Design the left landing skid of a spray drone; the right one will be its mirror image.

Datum: the floor, the midline, and midway between the rotors; x aft, y outboard, z up, in mm. Two sockets of 20.2 bore lie along x at y = 109, z = 288. The front one opens forward at x = -373 and is 46 deep; the rear one opens aft at x = 58 and is 48 deep. Each is drilled for two upright M5 bolts (x = -363 and -337; 20 and 48) and one level M4 bolt midway between them. Both sockets are loose blocks: they are slid onto the skid first, and the M5 bolts then hang them under the frame.

Stay within x = -530 to 400 and y = 240. Folded, the machine's centre of mass moves aft to x = 150, and it must still stand safely. Worst landing: 43 kg at 0.5 m/s on hard ground. In a harder one this piece should give before the frame does. Chemicals, mud. 400 a year.

Sockets that face away from each other suit one continuous tube: it leaves the front socket forward, turns down to the ground, runs aft, and comes back up into the rear one. There are no welds or joints to corrode.

The tube is 20 x 1.5 mm 6061, bent as T4 round one 50 mm radius for all six bends, then aged to T6 and drilled in a jig. The whole skid leans out by 20 degrees, which puts the feet at y = 210.

It touches the ground at x = -402 and x = 274, with an arch between, so it stands on two points and not on whatever lies under the middle. The rear foot is 124 mm behind the folded centre of mass.

The landing brings 0.5 x 43 x 0.5² = 5.4 J to both skids, which the long bent legs take by flexing; that needs a drop test. The bolt holes are drilled at the lean, so they stand upright once fitted.

The model, in OpenSCAD:

```openscad
// Left skid. One length of tube: two feet with an arch between them. The two hands differ only in the slant of their holes.
// Drawn flat, in its own plane: X as in the brief, Y up the lean from the tube's axis at the feet, Z outboard.

$fn = 96;
eps = 0.01;

// ISO 273 medium
CLEAR_4 = 4.5;
CLEAR_5 = 5.5;

SKID_D = 20;
SKID_WALL = 1.5;
SKID_R = 50;
SKID_LEAN = 20;
SKID_Z = 288;
SKID_RISE = (SKID_Z - SKID_D / 2) / cos(SKID_LEAN);
// Centre of each bend, and its turn: 1 to the left, -1 to the right
SKID_BENDS = [
    [-375, SKID_RISE - SKID_R, 1],
    [-440, 195, 1],
    [-402, SKID_R, 1],
    [-192, 38, -1],
    [274, SKID_R, 1],
    [60, SKID_RISE - SKID_R, 1]
];
SKID_ENDS = [-328, 11];
SKID_BOLTS = [[-363, -337], [20, 48]];
BEND_STEP = 2;  // degrees per facet along a bend

side = -1;

// Direction of the straight that is tangent to two bends
function heading(a, b) =
    atan2(b.y - a.y, b.x - a.x)
    - asin((b.z - a.z) * SKID_R / norm([b.x - a.x, b.y - a.y]));

// Directions of the straights of the skid, from its front end to its rear end
headings = [
    180,
    for (i = [0 : len(SKID_BENDS) - 2]) heading(SKID_BENDS[i], SKID_BENDS[i + 1]),
    180
];

// Stations [x, y, heading] along one bend
function bend(c, from, to) =
    let (
        turn = ((c.z * (to - from)) % 360 + 360) % 360,
        steps = ceil(turn / BEND_STEP)
    )
    [for (k = [0 : steps])
        let (h = from + c.z * turn * k / steps)
        [c.x + c.z * SKID_R * sin(h), c.y - c.z * SKID_R * cos(h), h]];

// A round bar along the skid's axis, longer by extra at both ends
module bar(d, extra = 0) {
    stations = [
        [SKID_ENDS[0] + extra, SKID_RISE, 180],
        for (i = [0 : len(SKID_BENDS) - 1])
            each bend(SKID_BENDS[i], headings[i], headings[i + 1]),
        [SKID_ENDS[1] - extra, SKID_RISE, 180]
    ];
    n = $fn;
    last = len(stations) - 1;

    polyhedron(
        points = [
            for (s = stations, i = [0 : n - 1])
                let (u = 360 * i / n, r = d / 2)
                [s.x - r * cos(u) * sin(s.z), s.y + r * cos(u) * cos(s.z), r * sin(u)]
        ],
        faces = [
            [for (i = [0 : n - 1]) i],
            for (j = [0 : last - 1], i = [0 : n - 1])
                let (a = j * n + i, b = j * n + (i + 1) % n)
                each [[a, a + n, b + n], [a, b + n, b]],
            [for (i = [n - 1 : -1 : 0]) last * n + i]
        ],
        convexity = 10
    );
}

// A hole right through the tube of a foot, turned about the tube's axis
module drilled(d, x, angle) {
    translate([x, SKID_RISE, 0])
        rotate([angle, 0, 0])
            cylinder(d = d, h = SKID_D + 2, center = true);
}

// Two upright bolts and one across at each end, in the skid's own plane.
module skid_holes(side) {
    for (pair = SKID_BOLTS) {
        for (x = pair)
            drilled(CLEAR_5, x, -side * SKID_LEAN - 90);
        drilled(CLEAR_4, (pair[0] + pair[1]) / 2, -side * SKID_LEAN);
    }
}

difference() {
    bar(SKID_D);
    bar(SKID_D - 2 * SKID_WALL, eps);
    skid_holes(side);
}
```
